The owner lifts this dirt box out of a cleaning robot, sees how full it is, and empties at least 350 ml from it; 300,000 a year. Datum is the robot's centre at the floor, y rearward: the well spans x ±89 and y 22 to 91 from z 12 up, but ahead of y 46.2 only from z 56 up. Notches widen it to x −96.9 for 6.8 mm either side of each lid hinge, from z 69 up, and to x 93 at the latch, y 45.2 to 66.8, from z 56 up; its front wall is open across x ±48 from z 21 to 56. In front a soft lip, 88 mm wide from z 23.5 to 47.7, presses at y 46.1 and swings from −1 to 5° about a cross axis at y −52, z 34, bringing dirt through an 80 x 14 mm mouth centred at z 37; behind, a 108 x 30 mm filter centred at z 52 meets the fan's foam-sealed mouth at y 90.8, with 2,500 Pa of suction. A lid closes it at z 74, hinged on 2 mm pins at x −90.7, z 74, y 36 and 75, and latched at x 89, y 56, z 61.

The box fills the well, its shallow front part included, which gives about 450 ml inside before filter and lid take their share. Clear polycarbonate shows the level and survives drops. With 2 mm walls the suction stresses the floor by only about 0.5 MPa.

The front face is the delicate one, because the soft lip slides on it while it swings. I shape it as an arc of 98 mm radius about the lip's own axis, so the squeeze hardly changes, with a sloped lead-in below for lowering the box into place. The inlet is 76 × 11.5 mm, and the seat for a flap behind it leans 3°, so the flap hangs shut.

The filter's soft frame plugs into a window of its own size. Lugs on one side carry the lid's pins, and a 14 mm wide ledge on the other takes the latch. It is injection moulded with the rim at the parting line; two slides, front and rear, form the inlet and filter window and carry the core pins for the lugs' holes. The ledge stands 1 mm proud below the rim and would lock in the cavity, so a third slide, on the latch side, forms it.

The part in CadQuery (millimetres):

```python
"""Bin."""

import math

import cadquery as cq

STEEP = 0.6
SNUG = 0.04
SIDES = (1, -1)
FLOAT_Y = -52
FLOAT_Z = 34
FUNNEL_Z = (23.5, 47.7)
BIN_X, BIN_Y, BIN_Z, BIN_WALL = 88, (22.1, 46.1, 89.2), (12, 57.5), 2
FILTER_X, FILTER_Z, INLET_X, INLET_Z = 54, (37, 67), 38, (33, 44.5)
BULGE_X = 47
FLAP_FOOT = (48.2, 30.5)
FLAP_TILT = 3
BIN_RIM = 73
BIN_HINGE = (-90.7, 74)
BIN_HINGE_Y = (36, 75)
BIN_PIN = (2, 12)
BIN_LATCH_Y = 56
BIN_LATCH_W = 14
BIN_CATCH = 61


def bin_body(inset=0.0):
    z0, z1 = BIN_Z
    outline = (
        cq.Sketch()
        .rect(2 * (BIN_X - inset), BIN_Y[2] - BIN_Y[0] - 2 * inset)
        .vertices()
        .fillet(max(4 - inset, 0.6))
    )
    body = (
        cq.Workplane("XY", origin=(0, (BIN_Y[0] + BIN_Y[2]) / 2, BIN_RIM))
        .placeSketch(outline)
        .extrude(z0 + inset - BIN_RIM, taper=STEEP)
    )
    front = BIN_Y[1] + 0.3 + inset
    step = (
        cq.Workplane("XY", origin=(0, (front - 100) / 2, z0))
        .rect(200, front + 100)
        .extrude(z1 + inset - z0, taper=STEEP)
    )
    return body.cut(step)


def bin_bulge():
    """The face that the soft lip slides on: an arc about the lip's cross axis, and below that a slope with a lead-in."""
    face, foot, top = BIN_Y[1], FUNNEL_Z[0] - 2.3, BIN_Z[1] + 1
    r = face - FLOAT_Y
    angle = math.asin((top - FLOAT_Z) / r)
    return (
        cq.Workplane("YZ")
        .moveTo(face + 2, foot)
        .lineTo(face + 0.3, foot)
        .lineTo(face - 0.3, foot + 1)
        .lineTo(face, FLOAT_Z)
        .threePointArc(
            (FLOAT_Y + r * math.cos(angle / 2), FLOAT_Z + r * math.sin(angle / 2)),
            (FLOAT_Y + r * math.cos(angle), top),
        )
        .lineTo(face + 2, top)
        .close()
        .extrude(BULGE_X, both=True)
    )


# It holds 450 ml, and is emptied through its hinged lid.
x, z = BIN_HINGE
dust_bin = bin_body().union(bin_bulge()).cut(bin_body(BIN_WALL))

# The flap's seat leans, so that the flap lies shut by its weight.
flap_seat = (
    cq.Workplane("XZ", origin=(0, *FLAP_FOOT))
    .transformed(rotate=(FLAP_TILT, 0, 0))
    .polyline([(3 - BULGE_X, -2), (BULGE_X - 3, -2), (BULGE_X - 2, 32), (2 - BULGE_X, 32)])
    .close()
    .extrude(-3)
)
inlet = (
    cq.Workplane("XY")
    .box(2 * INLET_X, 8, INLET_Z[1] - INLET_Z[0])
    .edges("|Y")
    .fillet(3)
    .translate((0, BIN_Y[1], sum(INLET_Z) / 2))
)
filter_opening = (
    cq.Workplane("XY")
    .box(2 * FILTER_X, 6, FILTER_Z[1] - FILTER_Z[0])
    .edges("|Y")
    .fillet(2)
    .translate((0, BIN_Y[2] - 1, sum(FILTER_Z) / 2))
)
dust_bin = dust_bin.cut(flap_seat).cut(inlet).cut(filter_opening)

for y in BIN_HINGE_Y:
    for way in SIDES:
        lug = (
            cq.Workplane("XZ", origin=(0, y + way * 3, 0))
            .moveTo(x - 2.4, z)
            .lineTo(x - 2.4, z - 2)
            .lineTo(x, z - 4)
            .lineTo(1 - BIN_X, z - 4)
            .lineTo(1 - BIN_X, BIN_RIM)
            .lineTo(x + 2.4, BIN_RIM)
            .lineTo(x + 2.4, z)
            .threePointArc((x, z + 2.4), (x - 2.4, z))
            .close()
            .moveTo(x, z)
            .circle((BIN_PIN[0] + SNUG) / 2)
            .extrude(-way * (BIN_PIN[1] / 2 - 3))
        )
        dust_bin = dust_bin.union(lug)

catch = (
    cq.Workplane("XZ", origin=(0, BIN_LATCH_Y + BIN_LATCH_W / 2, 0))
    .polyline([
        (BIN_X - 1, BIN_CATCH),
        (BIN_X + 0.9, BIN_CATCH),
        (BIN_X + 0.9, BIN_CATCH + 1),
        (BIN_X - 0.1, BIN_CATCH + 4),
        (BIN_X - 1, BIN_CATCH + 4),
    ])
    .close()
    .extrude(BIN_LATCH_W)
)

result = dust_bin.union(catch)
```
